This hub takes the motor's torque, 1.7 N m at up to 6,500 rpm, to a floating cam. Heights are from the gearhead's mounting face, positive toward the output.

- Motor: 14 mm plain shaft ending at -13; its pilot ends at -40.
- A clamp collar, 17 mm bore, grips from -36.9 to -33.4, with a light circlip behind it. Its nose backs the bearing's inner ring at -28.
- Ball bearing, 17 mm bore, -28 to -23. It takes thrust both ways.
- Seal for a 20 mm shaft, -22 to -18, fitted before the hub, which enters rear end first.
- Cam web, bore 20.4 mm, -15.5 to -12, then a 20 × 28 × 1 mm washer and a light circlip behind.
- Coupling ring, 34 mm outside, 27 mm inside, front face at -10, with two dogs 3.96 mm wide and 1.8 mm high pointing forward at 0° and 180°.
- Screw heads turn at -6.5.

Grease must not reach the motor. 1,200 a year.

Everything enters from the rear, so the diameters step up toward the front: 17 mm for collar and bearing, 20 mm for seal and cam, and a 34 mm flange for the coupling.

The rear end is slit crosswise into four jaws, 1.5 mm thick and 8.8 mm long. The collar can then squeeze them onto the plain shaft without a key. Springing jaws call for quenched and tempered 42CrMo4. The hub is turned, slotted and slit, and its seats and bore are then ground.

The 14 mm bore ends at -12, 1 mm past the shaft. Its closed end also keeps grease from the motor. The seal land is induction-hardened against wear, and a rounded ramp from 18.5 to 20 mm opens the lip as the hub slides in.

The flange is 2 mm thick, with two slots 4 mm wide for the dogs. Its front at -8 stays 1.5 mm off the screw heads.

The part in FreeCAD (millimetres):

```python
"""Input hub."""

import math

import FreeCAD as App
import Part
from FreeCAD import Vector

EDGE, LEAD_IN = 0.3, 0.5  # chamfers
ROOT_R = 0.5  # inside corners
PILOT_PLAY = 0.01  # comes off each spigot, which is so drawn in the middle of its band
REAR_Z = -43
KEEPER_D = 44
WEB_T = 3.5
END_FLOAT = 0.1
OLDHAM_D = 34
OLDHAM_T = 2
SLOT_W = 4
SLOT_DEPTH = 2
SLOT_PCD = 26.5
HUB_FRONT_Z = -8
HUB_FLANGE_Z = HUB_FRONT_Z - SLOT_DEPTH
CAM_FRONT_Z = HUB_FLANGE_Z - OLDHAM_T
WEB_Z = CAM_FRONT_Z - WEB_T
WASHER_T = 1
CLIP_SINK = 0.28
CLIP_GROOVE_W = 0.56
HUB_CLIP_Z = WEB_Z - WASHER_T - END_FLOAT - CLIP_GROOVE_W
BEARING_BORE = 17
BEARING_W = 5
BEARING_Z = -28
SHOULDER_Z = BEARING_Z + BEARING_W
JOURNAL_D = BEARING_BORE + 0.005  # the middle of k5
IN_SEAL_BORE = 20
RAMP_D, RAMP_L, RAMP_R = 18.5, 2, 1  # 20 degree lead-in for the seal's lip, rounded into the land
HUB_BACK_Z, SLEEVE_D, SLIT_W, SLIT_DEPTH = REAR_Z + 4, BEARING_BORE, 1.5, 8.8  # 1 clear of a motor pilot 3 high
COLLAR_RECESS_Z = HUB_BACK_Z + 2.1
COLLAR_CLIP_Z = COLLAR_RECESS_Z - END_FLOAT - CLIP_GROOVE_W
MOTOR_SHAFT_D = 14
MOTOR_SHAFT_L = 30
HUB_FLOOR_Z = REAR_Z + MOTOR_SHAFT_L + 1


def half_section(*corners):
    """Half of a turned section in XZ. A corner is (diameter, z), or (diameter, z, "chamfer" or "fillet", its size)."""
    points = [Vector(d / 2, 0, z) for d, z, *_ in corners]
    eased = []  # each corner's points, from where the outline leaves one line to where it joins the next
    for i, corner in enumerate(corners):
        p = points[i]
        if len(corner) == 2:
            eased.append([p])
            continue
        ease, size = corner[2:]
        back = (points[i - 1] - p).normalize()
        ahead = (points[(i + 1) % len(points)] - p).normalize()
        if ease == "chamfer":
            eased.append([p + back * size, p + ahead * size])
        else:
            half_angle = back.getAngle(ahead) / 2
            length = size / math.tan(half_angle)
            middle = p + (back + ahead).normalize() * (size / math.sin(half_angle) - size)
            eased.append([p + back * length, middle, p + ahead * length])
    edges = []
    for i, pts in enumerate(eased):
        edges.append(Part.LineSegment(eased[i - 1][-1], pts[0]).toShape())
        if len(pts) == 2:
            edges.append(Part.LineSegment(*pts).toShape())
        elif len(pts) == 3:
            edges.append(Part.Arc(*pts).toShape())
    return Part.Face(Part.Wire(edges))


def coupling_slots(z, angle):
    """Two opposite slots for the Oldham ring's dogs, open outward."""
    x, r, outside = SLOT_PCD / 2, SLOT_W / 2, KEEPER_D / 2
    slot = Part.Face(Part.Wire([
        Part.Arc(Vector(x, r, z), Vector(x - r, 0, z), Vector(x, -r, z)).toShape(),
        Part.LineSegment(Vector(x, -r, z), Vector(outside, -r, z)).toShape(),
        Part.LineSegment(Vector(outside, -r, z), Vector(outside, r, z)).toShape(),
        Part.LineSegment(Vector(outside, r, z), Vector(x, r, z)).toShape(),
    ]))
    return [slot.rotated(Vector(0, 0, 0), Vector(0, 0, 1), a) for a in (angle, angle + 180)]


def clip_groove(d, z):
    """Corners of a light circlip's groove in a shaft, from back to front."""
    return [(d, z), (d - 2 * CLIP_SINK, z), (d - 2 * CLIP_SINK, z + CLIP_GROOVE_W), (d, z + CLIP_GROOVE_W)]


def input_hub_section():
    land, sleeve = IN_SEAL_BORE, SLEEVE_D - PILOT_PLAY
    return half_section(
        (MOTOR_SHAFT_D, HUB_BACK_Z, "chamfer", EDGE), (sleeve, HUB_BACK_Z, "chamfer", EDGE),
        *clip_groove(sleeve, COLLAR_CLIP_Z), (sleeve, BEARING_Z - 2 * LEAD_IN), (JOURNAL_D, BEARING_Z),
        (JOURNAL_D, SHOULDER_Z), (RAMP_D, SHOULDER_Z),
        (land, SHOULDER_Z + RAMP_L, "fillet", RAMP_R), *clip_groove(land, HUB_CLIP_Z),
        (land, HUB_FLANGE_Z, "fillet", ROOT_R),
        (OLDHAM_D, HUB_FLANGE_Z, "chamfer", EDGE), (OLDHAM_D, HUB_FRONT_Z, "chamfer", EDGE), (0, HUB_FRONT_Z),
        (0, HUB_FLOOR_Z), (MOTOR_SHAFT_D, HUB_FLOOR_Z))


hub = input_hub_section().revolve(Vector(0, 0, 0), Vector(0, 0, 1), 360)
hub = hub.cut([slot.extrude(Vector(0, 0, -SLOT_DEPTH)) for slot in coupling_slots(HUB_FRONT_Z, 0)])
# slits, which leave four jaws
hub = hub.cut([
    Part.makeBox(IN_SEAL_BORE, SLIT_W, SLIT_DEPTH, Vector(-IN_SEAL_BORE / 2, -SLIT_W / 2, HUB_BACK_Z)),
    Part.makeBox(SLIT_W, IN_SEAL_BORE, SLIT_DEPTH, Vector(-SLIT_W / 2, -IN_SEAL_BORE / 2, HUB_BACK_Z)),
])

result = hub
Part.show(result)
```
